- Carries 70 l/min from a travelling pool cleaner toward the pump and must bend easily as the cleaner wanders. This task covers the first 150 mm at the cleaner; the rest of the metre repeats it.
- Datum: floor of the slot in the end cuff.
- Cuff slot: 12 mm deep, 43.6 mm outside diameter at the floor and 44 mm at the mouth; its inner wall is 40.4 mm. The joint is permanent.
- Bore: at least 34 mm. Outside: 50 mm at most.
- Suction inside: 12 kPa below the pool, in pulses; it must not collapse.
- Pull: 60 N.
- Floats in sun and chlorinated water to 35 °C.
- 100,000 a year.

A plain LDPE tube with a 0.9 mm wall would collapse: with a modulus of 200 MPa, 3EI/r³ gives about 4 kPa, a third of the suction. Thickening it would make it too stiff to follow the cleaner.

Corrugation solves both. Waves 2.2 mm deep at 4.75 mm pitch raise the wall's ring stiffness more than tenfold, which puts collapse above 35 kPa, while the hose bends by opening and closing them. It is blown in LDPE in a corrugator, which forms the waves continuously, and trimmed to length.

Crests are rounded to 1.7 mm and roots to 0.68 mm, joined as tangent arcs. The outside is 44 mm and the bore 37.7 mm, so the water runs at about 1 m/s. Under 60 N the waves bend to roughly 4 MPa, which LDPE bears for a short pull.

The first 12 mm stay plain and slightly tapered to fit the outer wall of the cuff's slot, to which they are welded. The slot is 1.6 mm wide at its floor, so 0.7 mm stays free inside the hose wall there.

The model, in build123d:

```python
"""Hose. It runs up along z; the floor of the cuff's slot, the brief's datum, lies at z = 419."""

import math
from functools import cache
from build123d import *

CUFF_S = (405, 431)
HOSE_S = 419
HOSE_R, HOSE_WALL, HOSE_PITCH, HOSE_WAVES = 22, 0.9, 4.75, 29
HOSE_ARCS = (1.7, 0.68)  # radius of crest and root: a 38 mm bore, and waves deep enough to bear the suction


def hose_line(wall=0):
    """The outside of the hose, or with wall its inside: a plain end that lies in the cuff, then crests and roots as tangent arcs."""
    crest, root = HOSE_ARCS
    across = math.sqrt((crest + root) ** 2 - (HOSE_PITCH / 2) ** 2)
    r, first = HOSE_R - crest, CUFF_S[1]
    flank_at = lambda s, way: (r + (crest - wall) * across / (crest + root), 0, s + way * (crest - wall) * HOSE_PITCH / 2 / (crest + root))
    edges = [Edge.make_line((HOSE_R - wall - 0.2, 0, HOSE_S), (HOSE_R - wall, 0, first))]
    for k in range(HOSE_WAVES):
        s = first + k * HOSE_PITCH
        edges += [
            Edge.make_tangent_arc((HOSE_R - wall, 0, s), (0, 0, 1), flank_at(s, 1)) if k == 0 else Edge.make_three_point_arc(flank_at(s, -1), (HOSE_R - wall, 0, s), flank_at(s, 1)),
            Edge.make_three_point_arc(flank_at(s, 1), (r + across - root - wall, 0, s + HOSE_PITCH / 2), flank_at(s + HOSE_PITCH, -1)),
        ]
    return edges + [Edge.make_tangent_arc((HOSE_R - wall, 0, s + HOSE_PITCH), (0, 0, -1), flank_at(s + HOSE_PITCH, -1))]


@cache
def make_hose():
    outside, inside = hose_line(), hose_line(HOSE_WALL)
    ends = [Edge.make_line(outside[k] @ 0, inside[k] @ 0) for k in (0, -1)]
    with BuildPart() as hose:
        revolve(Face(Wire(outside + inside + ends)), Axis.Z)
    return hose.part


result = make_hose()
```
